A radio stands on a short mast on a mobile robot. The post joins the mast's foot to the head that holds the radio.

Datum: middle of the foot's underside; y to the rear, z up.
- Foot: an upright wall 40 mm wide, from y = 18 to 24 mm, top at z = 47 mm. M3 threads open to the rear at x = 10, z = 37 and x = −10, z = 17 mm. Its rear face may be grooved up to 4.5 mm deep, from z = 10 mm up
- Head: its arms start at z = 108 mm. One M3 x 20 screw comes down at x = 0, y = 22.5 mm, its head seated at z = 117 mm. The head's underside will be shaped to suit the post
- The head must not twist on the post
- No metal beyond small fasteners, because of the antenna
- Load: 20 N from the front, up to z = 167 mm
- 20 a year, replaceable by the user

Metal is ruled out and users want to make spares, so the post is printed in PETG. It lies on its back on the printer, and bending from a frontal knock then runs along the layers.

Above the foot it is a 12 x 10 mm bar that stands on the wall's top. Behind the wall it thins to a 4 mm plate, 30 mm wide, for the two screws. That plate alone would be the weak spot, so a 4 mm keel runs down its front into a groove in the wall. Its 45° flanks print without support. At the upper screw the knock gives 20 N x 130 mm = 2,600 N mm; plate and keel have about 99 mm³, so 26 MPa.

The top narrows from 12 to 8 mm over 6 mm. The screw pulls the head's fork onto this taper, which takes up all play. A 4 mm hole, 8 mm deep, takes a heat-set insert. Two small ears stand on the front above the foot.

CAD program (OpenSCAD, mm):

```openscad
// Mast post. Stands on the foot's upstand; its plate is screwed on from behind, and a keel carries the bending past the shoulder.

$fn = 96;
eps = 0.01;

SIDES = [-1, 1];
M3_CLEAR = 3.4;
INSERT_D = 4;  // heat-set inserts
INSERT_L = 5.7;
FOOT_L = 48;
FOOT_H = 47;
FOOT_T = 6;
FOOT_BACK = FOOT_L / 2;
MAST_FRONT = FOOT_BACK - FOOT_T;
FOOT_GRID = 10;
UPSTAND_MIDDLE = 27;
UPSTAND_BOLTS = [for (s = SIDES) [s * FOOT_GRID, UPSTAND_MIDDLE + s * FOOT_GRID]];
POST_W = 12;
POST_T = 10;
PAD_W = 30;  // the post's plate behind the foot, and its keel in the upstand
PAD_FROM = 11;
KEEL = 4;
EAR_T = 2.5;
EAR_L = 10;
EAR_Z = 55;
EAR_H = 9;
ARM = 9;
ARM_Z = 108;
FORK_BRIDGE = 4.6;
TAPER_W = 8;
TAPER_H = 6;
TAPER_DRAW = 0.4;
POST_TOP = ARM_Z - FORK_BRIDGE - TAPER_DRAW;

back = MAST_FRONT + POST_T;

// Flanks at 45 degrees, which print without support.
module keel_section() {
    root = POST_W / 2;
    tip = POST_W / 2 - KEEL;
    polygon([
        [-root, FOOT_BACK + eps], [-root, FOOT_BACK],
        [-tip, FOOT_BACK - KEEL], [tip, FOOT_BACK - KEEL],
        [root, FOOT_BACK], [root, FOOT_BACK + eps]
    ]);
}

module post_section() {
    polygon([
        [POST_W / 2, FOOT_H], [POST_W / 2, POST_TOP - TAPER_H], [TAPER_W / 2, POST_TOP],
        [-TAPER_W / 2, POST_TOP], [-POST_W / 2, POST_TOP - TAPER_H], [-POST_W / 2, FOOT_H]
    ]);
}

module plate_section() {
    difference() {
        translate([-PAD_W / 2, PAD_FROM])
            offset(r = 4) offset(delta = -4)
                square([PAD_W, FOOT_H - PAD_FROM]);
        for (p = UPSTAND_BOLTS)
            translate(p) circle(d = M3_CLEAR);
    }
    // runs up into the post
    translate([-POST_W / 2, FOOT_H - 1])
        square([POST_W, 1 + eps]);
}

// Extrudes an upright section forward from the back face.
module from_back(t) {
    translate([0, back, 0])
        rotate([90, 0, 0])
            linear_extrude(t) children();
}

difference() {
    union() {
        from_back(POST_T) post_section();
        from_back(back - FOOT_BACK) plate_section();
        translate([0, 0, PAD_FROM])
            linear_extrude(FOOT_H - PAD_FROM + eps) keel_section();
        for (s = SIDES)
            translate([s * (POST_W - EAR_T) / 2 - EAR_T / 2, MAST_FRONT - EAR_L, EAR_Z])
                cube([EAR_T, EAR_L + eps, EAR_H]);
    }
    translate([0, MAST_FRONT + ARM / 2, POST_TOP - INSERT_L - 2.3])
        cylinder(d = INSERT_D, h = INSERT_L + 2.3 + eps);
}
```
